A long, slim shaft carries the tool flange's drive through a robot's forearm. It runs inside a hollow shaft with an 11 mm bore, which turns independently.

Measure from the point where the front bevel gears' axes cross:

- Bevel gear: bore Ø8 from 9 to 19, held by a Ø2.5 cross pin at 16.
- Spacer: 19 to 22.
- Front bearing, 8 × 12 × 3.5: 22 to 25.5.
- Rear bearing, 8 × 16 × 5: 413.5 to 418.5.
- Spacer: 418.5 to 421.5.
- Belt pulley: from 421.5, bore Ø8 with a flat 3.5 mm from the axis. An M4 end screw bears on its recess floor at 431.

The inner rings of the bearings measure 10.2 and 10.6 outside. Peak torque is 1 N m and top speed about 4,700 rpm, often reversing. Torque mustn't depend on grub screws. The bevel gears run in grease; behind them the forearm is closed and dry. We need 200 a year.

Speed, not torque, sizes this shaft. One newton metre twists an Ø8 section with only 10 MPa. But the bearings are 392 mm apart, and a steel shaft of Ø8 over that span would whirl at about 6,300 rpm. The middle is therefore Ø10, which raises this to about 7,900, well above the 4,700 needed. It still leaves 0.5 mm all round in the hollow shaft.

The thicker middle also makes the two shoulders, at 25.5 and 413.5 from the datum, against which the inner rings sit. It stays just under both rings' outside diameters.

The piece is turned from 42CrMo4 and is 421.5 mm long. In front it ends flush with the gear, whose Ø2.5 pin goes through a reamed cross hole. Behind, a flat 0.5 deep drives the pulley. The shaft stops 0.5 short of the pulley's recess floor, so the M4 end screw clamps pulley, spacer and bearing against the shoulder and not just the shaft's end.

CAD program (build123d, mm):

```python
"""Inner shaft. z = 0 is its front end, 9 mm behind the point where the bevel gears' axes cross; z runs back toward the belt pulley."""

import math
from dataclasses import dataclass
from types import SimpleNamespace as Sizes
from build123d import *

FOREARM_LENGTH = 640
X, Y, Z = Vector(1, 0, 0), Vector(0, 1, 0), Vector(0, 0, 1)
LEAD = 0.5  # lead-in chamfer on seats and spigots
THREAD_PITCH = {2.5: 0.45, 3: 0.5, 4: 0.7, 5: 0.8, 6: 1, 8: 1.25, 10: 1.5, 12: 1.75}
TAP_DRILL = {2.5: 2.05, 3: 2.5, 4: 3.3, 5: 4.2, 6: 5, 8: 6.8, 10: 8.5, 12: 10.2}
DRILL_POINT = 140
FLAT = 0.5
WAVE_4_INPUT = Sizes(d=42, bore=29, end=-33.5, pcd=35.5, count=6, thread=4.5)
UPPER_X = (-143, 74)
PULLEY_WIDTH = 12
WRIST_CENTRES = 135
J4_BELT_X = UPPER_X[0] - WAVE_4_INPUT.end
J6_BELT_X = J4_BELT_X + 2 * (PULLEY_WIDTH + 1)
PULLEY_RECESS = (10, 2.5)  # for a shaft's end screw
BEARING_688 = (8, 16, 5, 10.6)
BEARING_MR128 = (8, 12, 3.5, 10.2)
SHAFT_D, COLLAR_D, SPACER = 8, 10, 3
MITRE_SMALL = Sizes(module=1.25, teeth=18, face=4.5, hub=14, end=19, pin=16)  # distances from the apex
CROSS_PIN = 2.5  # ISO 2338, through a solid shaft
PULLEY_BEARING_X = FOREARM_LENGTH + J6_BELT_X - SPACER - BEARING_688[2]  # the inner shaft's rear bearing lies in the outer shaft's pulley
OUTER_SHAFT = Sizes(d=18, journal=15, bore=11, x=(WRIST_CENTRES + MITRE_SMALL.end + SPACER, PULLEY_BEARING_X - 1))
INNER_SHAFT_X = (WRIST_CENTRES + 9, FOREARM_LENGTH + J6_BELT_X + PULLEY_WIDTH - PULLEY_RECESS[1] - 0.5)


@dataclass
class Holes:
    """Holes of one size. They start at their mouths and run along way; sink is a counterbore or spot face (diameter, height) above the mouth."""
    name: str
    mouths: list
    way: Vector
    d: float
    depth: float
    kind: str = "drill"  # drill, tap, ream, or seat for a milled or bored pilot
    blind: bool = False
    sink: tuple = None
    pitch: float = None
    tip: float = DRILL_POINT

    def __post_init__(self):
        self.mouths = [Vector(m) for m in self.mouths]
        if self.kind == "tap":
            self.pitch = self.pitch or THREAD_PITCH[self.d]
        self.fine = self.kind == "tap" and self.pitch != THREAD_PITCH.get(self.d)
        self.core = self.d - self.pitch if self.fine else TAP_DRILL[self.d] if self.kind == "tap" else self.d - 0.2 * (self.kind == "ream")
        self.drilled = self.depth + self.blind * (3 * self.pitch if self.kind == "tap" else 0.6 * (self.kind == "ream"))

    def solids(self):
        r, core = self.d / 2, self.core / 2
        outline = [(0, -self.sink[1]), (self.sink[0] / 2, -self.sink[1]), (self.sink[0] / 2, 0)] if self.sink else [(0, 0)]
        outline += [(r + LEAD, 0), (r, LEAD)] if self.kind == "seat" else [(r, 0)]
        outline += [(r, self.depth)]
        if self.blind:
            outline += [(core, self.depth), (core, self.drilled)] * (self.kind != "drill") + [(0, self.drilled + core / math.tan(math.radians(self.tip / 2)))]
        else:
            outline += [(0, self.depth)]
        hole = turned(outline)
        return [place(m, self.way) * hole for m in self.mouths]

    def threads(self):
        return [{"male": False, "d": self.d, "pitch": self.pitch, "from": m, "to": m + self.way * self.depth} for m in self.mouths]


def tapped(name, mouths, way, screw, depth, blind=True, sink=None):
    return Holes(name, mouths, way, screw, depth, "tap", blind, sink)


def reamed(name, mouths, way, d, depth, blind=True, tip=DRILL_POINT):
    return Holes(name, mouths, way, d, depth, "ream", blind, tip=tip)


def cut(holes):
    """Takes a piece's holes and seats out of the part that is being built."""
    for group in holes.values():
        add(group.solids(), mode=Mode.SUBTRACT)


def named(*groups):
    return {group.name: group for group in groups}


def place(at, way, toward=None):
    """Stands a piece at a point, its z along way and its x along toward."""
    return Location(Plane(at, x_dir=toward or (Y if abs(Vector(way).X) > 0.9 else X), z_dir=way))


def face_of(points):
    return Face(Wire.make_polygon(points))


def turned(outline):
    return Solid.revolve(face_of([(r, 0, z) for r, z in outline]), 360, Axis.Z)


def section(*corners, lead=LEAD):
    """The half section of a turned piece from its corners (diameter, z), given anticlockwise; square outer corners get the lead-in chamfer."""
    points, out = [Vector(d / 2, z) for d, z in corners], []
    for before, here, after in zip(points[-1:] + points, points, points[1:] + points[:1]):
        a, b = (here - before).normalized(), (after - here).normalized()
        size = min(lead, (here - before).length / 3, (after - here).length / 3)
        out += [here - a * size, here + b * size] if here.X > 0 and a.cross(b).Z > 0.99 else [here]
    return [(round(p.X, 3), round(p.Y, 3)) for p in out]


def brick(x, y, z):
    return Solid.make_box(x[1] - x[0], y[1] - y[0], z[1] - z[0], Plane((x[0], y[0], z[0])))


def cross_hole(d, z):
    """For a pin through a solid shaft, or through a hub, of this diameter."""
    return reamed("cross pin", [(0, d / 2, z)], -Y, CROSS_PIN, d, False)


def on_axis(z):
    return Vector(0, 0, z)


INNER_LENGTH = INNER_SHAFT_X[1] - INNER_SHAFT_X[0]
INNER_STEPS = [x - INNER_SHAFT_X[0] for x in (OUTER_SHAFT.x[0] + BEARING_MR128[2], PULLEY_BEARING_X)]
INNER_SECTION = section((0, 0), (SHAFT_D, 0), (SHAFT_D, INNER_STEPS[0]), (COLLAR_D, INNER_STEPS[0]), (COLLAR_D, INNER_STEPS[1]), (SHAFT_D, INNER_STEPS[1]), (SHAFT_D, INNER_LENGTH),
                        (0, INNER_LENGTH), lead=0.3)
INNER_FLATS = [(SHAFT_D, INNER_STEPS[1] + BEARING_688[2] + SPACER - 0.5, INNER_LENGTH)]
INNER_HOLES = named(cross_hole(SHAFT_D, WRIST_CENTRES + MITRE_SMALL.pin - INNER_SHAFT_X[0]), tapped("end screw", [on_axis(INNER_LENGTH)], -Z, 4, 9))
half_section = INNER_SECTION
holes = INNER_HOLES
flats = INNER_FLATS
grooves = ()

with BuildPart() as piece:
    with BuildSketch(Plane.XZ):
        Polygon(*half_section, align=None)
    revolve(axis=Axis.Z)
    for d, z0, z1 in flats:
        add(brick((d / 2 - FLAT, d), (-d, d), (z0, z1)), mode=Mode.SUBTRACT)
    for corners in grooves:
        add(turned([(d / 2, z) for d, z in corners]), mode=Mode.SUBTRACT)
    cut(holes or {})

result = piece.part
```
